- Carries a thumb-stick box on top of a hand grip, one on each side of a manned multirotor.
- Datum: the grip's axis at its square-cut top. The grip is a 6061 tube, 22 outside and 18 inside.
- The box's head sits over the grip. It reaches 24 forward, 17 back, 17 outboard and 32 inboard, where the box's own wall begins.
- The head takes two 2.9 tapping screws from below, 24 inboard and 10.5 either side of the axis.
- Leads come up through the grip, in a bush that needs a round hole of 14.
- A hand resting on the box puts 50 N on it, 60 inboard.
- Indoors; bare hands touch the edges.
- 20 a year.

All the interfaces lie in one plane, so this can be a flat plate. I choose 5 mm 5052, which welds to the grip. The hand's 50 N acts 49 beyond the tube's edge: 2.5 N m on a section of 41 x 5 is 14 MPa, so the weld has plenty in hand.

The outline follows the box's head, 41 x 48.5 with corners of 4. The inboard edge stops 0.5 short of the box's wall, so that the box slides down past it. A 14 hole on the axis seats the lead bush, and the plate closes the rest of the tube's top. Two 3.4 holes clear the tapping screws.

The plate is flat, so turned over it fits the other hand. It is laser cut, the screw holes are drilled, and tumbling takes off the edges that fingers touch.

The model, in CadQuery:

```python
"""Stick bracket. Closes the grip's top, and carries the stick box by its head."""

import cadquery as cq

TUBE_D = 22
THICK_WALL = 4  # of the tube at the handle's other end, whose bore takes the same bush; the grip's own wall is 2
BRACKET_T, BRACKET_END, BRACKET_GAP = 5, 17, 0.5
STICK_BOX = (34, 56, 64)
STICK_AT = (-7, 60)
HEAD_SCREWS = (10.5, 24)
TAPPING_HOLE = 3.4
BUSH = (TUBE_D - 2 * THICK_WALL, 12, 17)  # the lead bush's hole, bore and flange; a stick's plug, 10 x 4, passes it
HEAD_X, HEAD_Y = (STICK_AT[0] - STICK_BOX[0] / 2, BRACKET_END), (STICK_BOX[1] / 2 - STICK_AT[1], BRACKET_END)
BRACKET_HOLES = [(i * HEAD_SCREWS[0], -HEAD_SCREWS[1]) for i in (-1, 1)]

bracket = (
    cq.Workplane("XY")
    .box(HEAD_X[1] - HEAD_X[0], HEAD_Y[1] - HEAD_Y[0] - BRACKET_GAP, BRACKET_T, centered=False)
    .translate((HEAD_X[0], HEAD_Y[0] + BRACKET_GAP, 0))
    .edges("|Z")
    .fillet(4)
    .faces(">Z")
    .workplane(origin=(0, 0, 0))
    .hole(BUSH[0])
    .pushPoints(BRACKET_HOLES)
    .hole(TAPPING_HOLE)
)

result = bracket
```
